Holds the idler pulley of an endless steel band at the end of a beam. 120 a year.

Datum: the beam's flat end plate, and the pulley's upright axis, 75 mm out from it.
- Pulley: 80 mm diameter, flanges 88 mm, on a sleeve 110 mm long for an M12 bolt.
- Band: 50 mm high, 0.2 mm thick. One run passes 40 mm in front of the axis, outside the beam. The other runs 40 mm behind it, through an opening of 14 x 64 mm in the end plate.
- End plate: 10 mm steel that may be tapped. Its front edge is 13 mm in front of the axis.
- The axis must shift at least 9 mm each way, to tension the band.
- Pull: allow 500 N in each run, 1,000 N on the pulley, toward the beam.
- Metal dust.

The band pulls the pulley toward the beam, so a U-shaped bracket with its web on the end plate is simply pressed home. The pull acts 13 mm inside the plate's edge, so the bracket doesn't tip, and four M8 screws only have to locate it.

It is 6 mm S235, laser-cut and bent. The legs stand 110 mm apart inside, to nip the pulley's sleeve, and are 130 mm long. As they are longer than the web, the second bend needs a gooseneck punch.

Slots of 33 x 13 mm give the M12 bolt 10.5 mm each way. At the inner end the pulley's flanges still clear the screw heads. The web has a 10 x 56 mm window for the returning run. The legs' front edge stops 28 mm in front of the axis, so the outer run passes it with 12 mm to spare.

CAD program (FreeCAD, mm):

```python
"""Pulley fork.

x = 0 is the end plate's face and z = 0 the band's middle height. The pulley's axis stands at x = 75, y = -262; the front is toward -y.
"""

import FreeCAD as App
import Part
from FreeCAD import Vector

RIGHT = Vector(1, 0, 0)
UP = Vector(0, 0, 1)


def pair(half, middle=0):
    return middle - half, middle + half


def grid(xs, ys, zs):
    """All points with one of the xs, one of the ys and one of the zs; each may be a single number."""
    xs, ys, zs = ([v] if isinstance(v, (int, float)) else v for v in (xs, ys, zs))
    return [Vector(x, y, z) for x in xs for y in ys for z in zs]


BAND_W = 50
PULLEY_D = 80
PULLEY_Y = -262
PULLEY_OUT = 75
FORK_GAP, FORK_T, FORK_L, FORK_Y = 110, 6, 130, (-290, -170)
FORK_SCREWS = grid(0, (-255, -192), pair(18))


def holes(points, way, d, depth):
    return [Part.makeCylinder(d / 2, depth, p, way) for p in points]


def window(centre, size, way, radius=8):
    """A rounded opening of the given size around the centre, with its rounded edges along way."""
    box = Part.makeBox(size.x, size.y, size.z, centre - size * 0.5)
    edges = [e for e in box.Edges
             if (e.Vertexes[1].Point - e.Vertexes[0].Point).cross(way).Length < 1e-6]
    return box.makeFillet(radius, edges)


def block(x, half, radius):
    """A block from x to the fork's open end, with its two edges at x rounded."""
    box = Part.makeBox(FORK_L - x, FORK_Y[1] - FORK_Y[0], 2 * half, Vector(x, FORK_Y[0], -half))
    edges = [e for e in box.Edges
             if abs(e.CenterOfMass.x - x) < 1e-6 and abs(abs(e.CenterOfMass.z) - half) < 1e-6]
    return box.makeFillet(radius, edges)


half = FORK_GAP / 2 + FORK_T
fork = block(0, half, 8 + FORK_T).cut(block(FORK_T, FORK_GAP / 2, 8))
fork = fork.cut(window(Vector(0, PULLEY_Y + PULLEY_D / 2, 0), Vector(2 * FORK_T, 10, BAND_W + 6), RIGHT, 3))
for hole in holes(FORK_SCREWS, RIGHT, 9, FORK_T):
    fork = fork.cut(hole)
fork = fork.cut(window(Vector(PULLEY_OUT, PULLEY_Y, 0), Vector(33, 13, 2 * half), UP, 6))  # slots to tension the band

result = fork.removeSplitter()
Part.show(result)
```
